The lower half of a helicopter's swashplate must rise, fall and tilt, but not turn with the rotor. A pin on it carries a grooved roller; your part is the fixed track for that roller.

Heights are from the line of two M3 threads, 10 mm apart, in the front face of the frame's top block. That face is 18 mm wide and 11 mm high, centred on the threads, and upright.

The roller's centre is at 39 mm in the middle position, straight above the midpoint of the threads, and moves between 28 and 50 mm. Its groove is 6 mm in diameter and 3.4 mm wide, between 9 mm flanges, and it tilts by up to 8° with the swashplate. It must go in from above at assembly.

Bearing drag, taken as 0.5 N m, pushes the roller sideways with 11 N. Outdoors, in spray mist. 200 a year.

A flat fork does all of this, so the part is laser-cut from 1.9 mm 7075 sheet and anodised, with no folds. The sheet is thin enough for the 3.4 mm groove to tilt 8° on it without binding.

The slot is 6.2 mm wide, 0.2 more than the groove's diameter, which keeps the swashplate's turning play small. It is open at the top, so the roller drops in. Its round bottom would stop the roller's centre at 26 mm, 2 mm below the lowest position. The tines end at 55 mm, 5 mm above the highest.

The fork tapers from 20 to 15 mm wide. With the roller at its highest, 11 N acts 24 mm above the slot's bottom on one tine, 6.4 mm wide there: about 20 MPa. Two 3.4 mm holes take the screws.

The model, in build123d:

```python
"""Swash guide."""

from build123d import *

CLEAR = {3: 3.4, 4: 4.5, 5: 5.5, 6: 6.6}
PLATE = 1.9
DECK = 11
FRAME_TOP = 477
SWASH_Z = 521
GUIDE_PIN_Z = -10.5
ROLLER_D = 6


def outline(corners, radius=0):
    """A sketch through corners (x, y) or (x, y, radius)."""
    if sum(a[0] * b[1] - b[0] * a[1] for a, b in zip(corners, [*corners[1:], corners[0]])) < 0:
        corners = corners[::-1]
    with BuildSketch() as sketch:
        Polygon(*[c[:2] for c in corners], align=None)
        for c in corners:
            if r := c[2] if len(c) > 2 else radius:
                fillet(sketch.vertices().sort_by_distance((*c[:2], 0))[0], r)
    return sketch.sketch


foot, pin = FRAME_TOP - DECK / 2, SWASH_Z + GUIDE_PIN_Z
with BuildPart() as guide:
    with BuildSketch():
        add(outline([(-10, -5, 2), (10, -5, 2), (10, 18, 6), (7.5, pin - foot + 16, 3), (-7.5, pin - foot + 16, 3), (-10, 18, 6)]))
        with Locations((0, pin - foot + 3)):
            SlotCenterToCenter(32, ROLLER_D + 0.2, rotation=90, mode=Mode.SUBTRACT)
        with GridLocations(10, 0, 2, 1):
            Circle(CLEAR[3] / 2, mode=Mode.SUBTRACT)
    extrude(amount=PLATE)

result = guide.part
```
